- Turns with a shaft and passes torque along a row of equal gears that links a crawler's front and rear wheels.
- Shaft: 15 mm, k5 on the axles and m5 on the cross shafts, with a 5 mm key, 10 long. Four gears sit on wheel axles, two on the driven cross shafts; one design should serve both.
- Meshes with idlers of module 1.25, 38 teeth, 20 degrees, 8 wide, at 47.5 centres; ratio 1:1.
- Along the shaft: a circlip on one side, flush with the idlers' face, and a ball bearing 12 mm from it on the other. Bearings are 15 × 32 × 9 on the axles and 15 × 24 × 5 on the cross shafts; only the inner ring may be touched. On the cross shafts the bearing's 24 mm bore goes on round the gear, up to 8.5 from the circlip.
- The pocket round the teeth is 53 across.
- Peak torque 12.5 N m, all of it through one mesh if a wheel jams; 48 rpm, greased, sealed in.
- 360 a year.

A 1:1 ratio at 47.5 centres fixes 38 teeth, 50 over the tips, which leaves 1.5 in the pocket.

At 12.5 N m the tooth force is 12.5 / 0.02375 = 526 N. Over 8 mm of face the contact stress is 474 × √(526 × 2 / (8 × 47.5)) = 790 MPa, too much for soft steel. So the gear is turned and hobbed in 16MnCr5, then case-hardened.

A hub on one side makes it 12 long overall and fills the space from circlip to bearing without a loose spacer. Turned end for end, the same piece fits the cross shafts. The hub is 23 across, which leaves 0.5 all round in the 24 mm bore, and steps down to 18.4 for its last 0.5, so that it bears on the inner ring only.

The bore is 15.02 with a through keyway. An m5 shaft may measure 15.015, and hardening can move the bore by more than the 0.005 left, so the bore is ground to size afterwards. The key's straight part presses on the hub with 12.5 / 0.0075 / (5 × 2) = 167 MPa.

The part in CadQuery (millimetres):

```python
"""Axle gear."""

from math import acos, cos, degrees, pi, radians, sin, tan
import cadquery as cq

KEY_DEPTH = {2: (1.2, 1.0), 3: (1.8, 1.4), 4: (2.5, 1.8), 5: (3.0, 2.3)}  # DIN 6885: in the shaft, in the hub
LEAD_IN = 0.4
MODULE = 1.25
TEETH = 38
GEAR_W = 8
GEAR_HUB = 4
AXLE_D = 15


def polar(r, angle):
    return r * cos(radians(angle)), r * sin(radians(angle))


def seat(d, depth):
    """A fitting bore with its lead-in."""
    r = d / 2
    return (
        cq.Workplane("XZ")
        .polyline([(0, 0), (r + LEAD_IN, 0), (r, LEAD_IN), (r, depth - LEAD_IN), (r + LEAD_IN, depth), (0, depth)])
        .close()
        .revolve(360, (0, 0), (0, 1))
    )


def gear_outline(module, teeth):
    """Involute teeth, 20 degrees, each thinned by 0.06 module for backlash; one tooth lies on +x."""
    pitch, alpha = module * teeth / 2, radians(20)

    def flank(r):
        pressure = acos(min(1, pitch * cos(alpha) / r))
        return r, degrees((pi / 2 - 0.06) / teeth + tan(alpha) - alpha - tan(pressure) + pressure)

    rise = [flank(r) for r in (pitch - 1.25 * module, pitch, pitch + module)]
    rise[0] = rise[0][0], rise[0][1] + 10 / teeth  # the hob's rounded tip thickens the root
    outline = cq.Workplane("XY").moveTo(*polar(rise[0][0], -rise[0][1]))
    for middle in (360 * k / teeth for k in range(teeth)):
        up, down = [polar(r, middle - a) for r, a in rise], [polar(r, middle + a) for r, a in rise[::-1]]
        outline = (
            outline.threePointArc(up[1], up[2])
            .lineTo(*down[0])
            .threePointArc(down[1], down[2])
            .lineTo(*polar(rise[0][0], middle + 360 / teeth - rise[0][1]))
        )
    return outline.close()


def keyway(bore, key):
    """Through a hub, on its +x side."""
    return cq.Workplane("XY").box(bore / 2 + KEY_DEPTH[key][1], key, 400, centered=(False, True, True))


gear = (
    gear_outline(MODULE, TEETH)
    .extrude(GEAR_W)
    .union(cq.Workplane("XY").circle(11.5).extrude(GEAR_W + GEAR_HUB - 0.5))
    .union(cq.Workplane("XY").circle(9.2).extrude(GEAR_W + GEAR_HUB))  # bears on the inner ring only
    .cut(seat(AXLE_D + 0.02, GEAR_W + GEAR_HUB))
    .cut(keyway(AXLE_D, 5))
)

result = gear
```
